When the owner takes a propeller off this toy quadcopter, the rotor shaft and its gear must not drop out of the housing. We need a small stop on the shaft for that. At rest it also carries the rotor's own weight, under 0.1 N, on the upper bearing.

Datum: top face of that bearing, heights upward, mm. The shaft is 2.98 across and smooth. The bearing's inner ring is 4.2 outside; its outer ring, 6 across, stands still and must not be touched. The housing ends level with the bearing. The propeller's hub starts at 4.0 and is about 7 across. The shaft turns at up to 6,000 rpm. It is fitted once, from above. Quantity: 200,000 a year.

With so little load, a press fit is enough and saves a screw or a groove in the shaft. The bore is 2.89, 0.09 under the shaft. Acetal stretches over that without cracking and keeps its grip. The shaft enters from below, where a small chamfer opens the bore to 3.19; a wider one eases the edge at the top.

The body is 6.5 across, enough wall to hold the press and still inside the hub's outline. It fills the 4 mm up to the hub.

Underneath, the lowest 0.5 mm is stepped down to 4.2. Only that nose touches the bearing, and only its inner ring, so the wider body turns clear of the outer ring. The mould parts at this step.

CAD program (CadQuery, mm):

```python
"""Collar. Pressed on the shaft, so that shaft and gear stay in the pod when the propeller is off."""

import cadquery as cq

DRAFT = 1  # the body's; the nose and the bore have none
LEAD_IN = 0.3
RACE_D = 4.2
TUBE_TOP = 55
SHAFT_D = 2.98
COLLAR_D, COLLAR_NOSE, COLLAR_PRESS = 6.5, 0.5, 0.09
HUB_Z = 59

top, bore = HUB_Z - TUBE_TOP, SHAFT_D - COLLAR_PRESS
collar = (
    cq.Workplane("XY")
    .workplane(offset=COLLAR_NOSE)
    .circle(COLLAR_D / 2)
    .extrude(top - COLLAR_NOSE, taper=DRAFT)
    .faces("<Z")
    .workplane()
    .circle(RACE_D / 2)
    .extrude(COLLAR_NOSE)  # bears on the upper bearing's inner ring
    .faces(">Z")
    .workplane()
    .hole(bore)
)

# The lead-ins of the bore
collar = collar.faces(">Z").edges(cq.selectors.RadiusNthSelector(0)).chamfer(LEAD_IN)
collar = collar.faces("<Z").edges(cq.selectors.RadiusNthSelector(0)).chamfer(LEAD_IN / 2)

result = collar
```
